- Left half of the frame that holds the two side plates of a toy dinosaur's lower jaw together. A mirrored half meets it in the middle.
- Datum: the chin hole of the left plate; x runs back, y up, widths from the jaw's middle plane.
- Left plate: inner face at width 15, 4 mm thick, with 4 mm holes at (0, 0) and (13.5, −10.2).
- Other half: joined by two pins at (0, 0) and (18.5, 0.1). Each has a 0.5 mm collar centred on the middle plane and hexagonal ends 3.8 mm long, 4.16 mm over corners.
- A row of teeth begins 4.3 mm above the chin hole.
- If the jaw is blocked on one side, 5 N crosses the middle plane at the chin.
- 60,000 a year.

A flat triangular bar, 4 mm thick, lies against the plate. Two hexagonal pegs, 3.4 mm long, press into the plate's holes. They lie 17 mm apart, so the bar can't turn.

Two bosses of 6.3 mm reach in from the bar to 0.25 mm from the middle plane, where the pins' collars sit. Each takes a pin's hexagon in a 4 mm hole, and is cored out beyond it so that the boss doesn't sink in moulding.

If one boss takes the whole 5 N, its root carries 5 × 10.75 = 54 N mm. As a tube of 6.3 mm with a 2.9 mm core it has a modulus of 23 mm³, so the stress is about 2 MPa. ABS is strong enough, and it takes press fits well.

The top edge stays 3.6 to 3.7 mm above the chin's line, under the teeth. A third hole of 4 mm goes through the bar. It is injection moulded and parted at mid-thickness.

The part in CadQuery (millimetres):

```python
"""Left tongue.

The origin is the jaw's hinge, 48.5 behind the chin hole and 1.7 below it. z runs outward from the bar's
mid-thickness, which lies 13 from the jaw's middle plane.
"""

import math
import cadquery as cq

HOLE = 4
T = 4
GAP = 0.5
DRAFT = 1.5
EDGE = 0.4
LEAD_IN = 0.25
RIM, POCKET = 1.2, 2.4  # wall and depth where a bar is cored out from its inner face
BITE = 0.16  # how much wider than its hole a hexagon is over its corners
W_JAW = 15
CHIN, JAW_LOW, JAW_MIDDLE = (-48.5, 1.7), (-35, -8.5), (-30, 1.8)


def polar(length, angle, start=(0, 0)):
    return start[0] + length * math.cos(math.radians(angle)), start[1] + length * math.sin(math.radians(angle))


def heading(a, b):
    return math.degrees(math.atan2(b[1] - a[1], b[0] - a[0]))


def outline(corners, z=0, inset=0):
    """A closed wire at z round the rounds (x, y, radius), anticlockwise."""
    rounds = [((x, y), r - inset) for x, y, r in corners]
    pairs = list(zip(rounds, rounds[1:] + rounds[:1]))
    normals = [heading(a, b) - math.degrees(math.acos((ra - rb) / math.dist(a, b))) for (a, ra), (b, rb) in pairs]
    wire = cq.Workplane("XY", origin=(0, 0, z))
    for k, (a, r) in enumerate(rounds):
        before, after = normals[k - 1], normals[k]
        turn = (after - before) % 360
        start = polar(r, before, a)
        wire = wire.lineTo(*start) if k else wire.moveTo(*start)
        wire = wire.threePointArc(polar(r, before + turn / 2, a), polar(r, after, a))
    return wire.close()


def plate(corners):
    """A bar that is drafted both ways from its middle, with broken edges."""
    half = outline(corners).extrude(T / 2, taper=DRAFT)
    return half.mirror("XY", union=True).faces("|Z").edges().chamfer(EDGE)


def pockets(corners, bosses):
    """What is cored out of a plate: all but its rim and a boss round each of these points."""
    posts = (
        cq.Workplane("XY", origin=(0, 0, -T / 2 - 1))
        .pushPoints(bosses)
        .circle(HOLE / 2 + LEAD_IN + RIM)
        .extrude(POCKET + 2)
    )
    return outline(corners, -T / 2, RIM).extrude(POCKET).cut(posts)


def turned(profile, at, z=0):
    """A solid of revolution from (radius, height) points, standing at a point."""
    points = [(0, profile[0][1]), *profile, (0, profile[-1][1])]
    return cq.Workplane("XZ", origin=(*at, z)).polyline(points).close().revolve(360, (0, 0, 0), (0, 1, 0))


def boss(at, d, root, tip):
    """A drafted round boss of diameter d at its root."""
    return turned([(d / 2, root), (d / 2 - abs(tip - root) * math.tan(math.radians(0.8)), tip)], at)


def hex_peg(at, z, length, sunk=0.6):
    """A hexagonal peg, whose corners bite into a round hole; two of them lie along y."""
    d = HOLE + BITE
    return (
        cq.Workplane(cq.Plane(origin=(*at, z - sunk), xDir=(0, 1, 0), normal=(0, 0, 1)))
        .polygon(6, d)
        .workplane(offset=sunk + length - 0.6)
        .polygon(6, d)
        .workplane(offset=0.6)
        .polygon(6, 0.87 * d)
        .loft(ruled=True)
    )


def hole(at, z0=-T / 2, z1=T / 2):
    """A through hole with a lead-in at both mouths."""
    r = HOLE / 2
    return turned([(r + LEAD_IN, z0 - 0.01), (r, z0 + LEAD_IN), (r, z1 - LEAD_IN), (r + LEAD_IN, z1 + 0.01)], at)


def seat(at, z, cored, depth=T):
    """A blind hole for a pin's hexagon or a peg; beyond it the boss is cored out."""
    r = HOLE / 2
    return turned([(r + LEAD_IN, -0.01), (r, LEAD_IN), (r, depth), (r - 0.4, depth), (r - 0.55, cored)], at, z)


W_TONGUE = W_JAW - T
TONGUE_HOLE, TONGUE_BOSS = (-37, -1.5), GAP / 2 - W_TONGUE - T / 2


def make_left_tongue():
    """Half of the yellow frame that joins the two jaw plates."""
    corners = [(*CHIN, 3.6), (*JAW_LOW, 3.4), (*JAW_MIDDLE, 3.6)]
    tongue = plate(corners).cut(pockets(corners, [CHIN, JAW_MIDDLE, TONGUE_HOLE]))
    tongue = tongue.cut(hole(TONGUE_HOLE))
    for at in (CHIN, JAW_LOW):
        tongue = tongue.union(hex_peg(at, T / 2, length=3.4))
    for at in (CHIN, JAW_MIDDLE):
        tongue = tongue.union(boss(at, 6.3, 0, TONGUE_BOSS))
        tongue = tongue.cut(seat(at, TONGUE_BOSS, cored=-TONGUE_BOSS - 0.2))
    return tongue


result = make_left_tongue()
```
